Please design the shelf for a 10.4 kg piston compressor at the front of a locomotive's body frame.

Datum: track centre, front face of the front cross member, top of the frame. The cross member is 45 mm deep. Behind it run slotted 45 mm rails, centred at x = ±242.5 and ±287.5 mm, all flush on top, for M8 screws. A 3 mm joining plate lies on the left pair from y = 202 to 248 mm, x = −310 to −220.

The compressor's rubber feet have M6 threads from below, at x = −30 and 130, y = 75 and 201 mm. An inverter lies 13 mm under the frame's top from y = 145 mm rearward, and a fuel cell starts at y = 290 mm. The compressor shakes when it runs. Yearly need: one.

With an inverter 13 mm below, there is no room for deep ribs or edges folded down. An edge folded up at the rear would fit, but the load doesn't need it, so the shelf is a flat plate that gets its stiffness from the frame. It is laser-cut from 4 mm 5052 and powder-coated, 530 mm wide and 250 mm deep. It rests on the cross member and both inner rails.

The rear left corner is cut away from x = −125 mm outward and y = 130 mm rearward, which clears the joining plate. An ear on the left reaches the outer rail. Three M8 screws hold the shelf: one in the ear, two on the right.

The rear feet, with about half the weight, stand 156 mm behind the cross member. No screw holds the plate down on that, so it doesn't count as a clamp. At worst the plate is a cantilever from the right rail alone, 250 mm wide, with half the weight (51 N) 90 mm out and half 250 mm out. It then sags 3.3 mm at about 26 MPa, and the front and left supports lessen the sag. That clears the inverter and leaves room for the shaking. Four 6.6 mm holes take the feet.

CAD program (CadQuery, mm):

```python
"""Compressor shelf. Its underside lies on z = 0, the top of the frame; the cross member's front face, the brief's y = 0, is at y = -635 here."""

import cadquery as cq

P, HALF = 45, 22.5
CLEAR = {3: 3.4, 4: 4.5, 5: 5.5, 6: 6.6, 8: 9, 10: 11, 12: 13}
BODY_X = 287.5
INNER_X = BODY_X - P
DECK_T = 4
SHELF_Y, SHELF_NOTCH, SHELF_EAR_Y = (-635, -385), (-125, -505), -560
SHELF_BOLTS = [(-BODY_X, SHELF_EAR_Y), (INNER_X, SHELF_EAR_Y), (INNER_X, -410)]
RECEIVER_Y = -560
PUMP_Y = -434
COMPRESSOR_FEET = [(x, y) for x in (-30, 130) for y in (RECEIVER_Y, PUMP_Y)]

x, (front, rear), (notch_x, notch_y) = INNER_X + HALF, SHELF_Y, SHELF_NOTCH

ear = (
    cq.Workplane("XY")
    .box(P, P, DECK_T, centered=(True, True, False))
    .edges("|Z and <X")
    .fillet(5)
    .translate((-x - HALF, SHELF_EAR_Y, 0))
)

shelf = (
    cq.Workplane("XY")
    .polyline([(-x, front), (x, front), (x, rear), (notch_x, rear), (notch_x, notch_y), (-x, notch_y)])
    .close()
    .extrude(DECK_T)
    .edges(cq.selectors.NearestToPointSelector((notch_x, notch_y, DECK_T / 2)))
    .fillet(15)
    .edges("|Z and (<X or >X or >Y)")
    .fillet(5)
    .union(ear)
    .pushPoints(SHELF_BOLTS)
    .circle(CLEAR[8] / 2)
    .cutBlind(DECK_T)
    .pushPoints(COMPRESSOR_FEET)
    .circle(CLEAR[6] / 2)
    .cutBlind(DECK_T)
)

result = shelf
```
